- Keeps splashing water (IP44) out of a plug where its cable enters.
- Cable: round, rubber-sheathed, anything from 7.1 to 15.5 mm. One part for the whole range; the electrician may adapt it by hand, without tools.
- Seat: a bore of 28.2 mm, 3 mm deep, ending at a shoulder with a 23 mm hole toward the wiring room.
- A rigid ring with a 25.8 mm opening closes the seat from the cable's side and stays put.
- The cable is pushed through from that side.
- Sealing must not depend on how tightly anything is screwed up. 200,000 a year.

No single hole suits both 7.1 and 15.5 mm: one tight on the thin cable would have to more than double on the thick one. So the lip has three sizes in it. The hole is 6.4 mm, and two rings tear out along webs about 0.35 mm thin to leave about 8.4 and 11 mm. Changing at 9.2 and 12 mm of cable keeps the stretch between roughly 10 and 45%, and the lip seals by its own tension.

The lip is a cone that narrows toward the wiring room, so it leads the cable in. The rim is 28.8 mm across in the 28.2 mm seat and 3.5 mm long in 3 mm of room, so it is squeezed both ways whatever the cable does.

TPE gives the stretch and can be injection moulded. The gate feeds the lip's end all round, because a weld line across it would split.

The model, in FreeCAD:

```python
"""Cable seal. A rim that the rigid ring squeezes against the seat's shoulder, and a conical lip for cables of 7.1 to 15.5.
Two notches part it into tear-out rings, so that it stretches by 10 to 45% on any of them.
The seat's shoulder is at x = -63, not at the origin; the wiring room lies toward +X, the rigid ring toward -X."""

import FreeCAD as App
import Part
from FreeCAD import Vector

SHOULDER_X = -63
SEAT_R = 14.1
RING_FROM = -66
SEAL_GRIP, SEAL_SQUEEZE, RIM_BORE_R, WEB_T = 0.3, 0.5, 12.1, 1.4
LIP_X, LIP_R, LIP_ROOT_R = SHOULDER_X + 6, 3.2, 10
TEAR_RADII, TEAR_T = (4.2, 5.5), 0.25  # one ring is torn out for cables over 9.2, both for cables over 12


def turned(*corners):
    """A solid turned about the x axis from a closed profile through corners (x, radius)."""
    points = [Vector(x, 0, r) for x, r in corners]
    face = Part.Face(Part.makePolygon(points + points[:1]))
    return face.revolve(Vector(0, 0, 0), Vector(1, 0, 0), 360)


def band(x0, x1, r0, r1):
    return turned((x0, r0), (x1, r0), (x1, r1), (x0, r1))


def lip_inside(radius):
    """The x of the seal's cone at this radius, on the cable's side."""
    return LIP_X - WEB_T - (LIP_X - SHOULDER_X) * (radius - LIP_R) / (LIP_ROOT_R - LIP_R)


def circles_at(shape, x, radius):
    """The circular edges of this radius about the x axis, at this x."""
    return [e for e in shape.Edges if isinstance(e.Curve, Part.Circle)
            and abs(e.Curve.Center.x - x) < 1e-5 and abs(e.Curve.Radius - radius) < 1e-5]


rim_r, back = SEAT_R + SEAL_GRIP, RING_FROM - SEAL_SQUEEZE
seal = turned((SHOULDER_X, LIP_ROOT_R), (SHOULDER_X, rim_r), (back, rim_r), (back, RIM_BORE_R + 0.3),
              (SHOULDER_X - WEB_T, RIM_BORE_R), (SHOULDER_X - WEB_T, LIP_ROOT_R), (lip_inside(LIP_R), LIP_R),
              (LIP_X, LIP_R), (LIP_X, LIP_R + 0.5))
seal = seal.makeFillet(1, circles_at(seal, SHOULDER_X, rim_r))
seal = seal.makeFillet(0.5, circles_at(seal, SHOULDER_X - WEB_T, RIM_BORE_R))
for radius in TEAR_RADII:
    seal = seal.cut(band(lip_inside(radius) + TEAR_T, LIP_X, radius + TEAR_T, LIP_ROOT_R))

result = seal
Part.show(result)
```
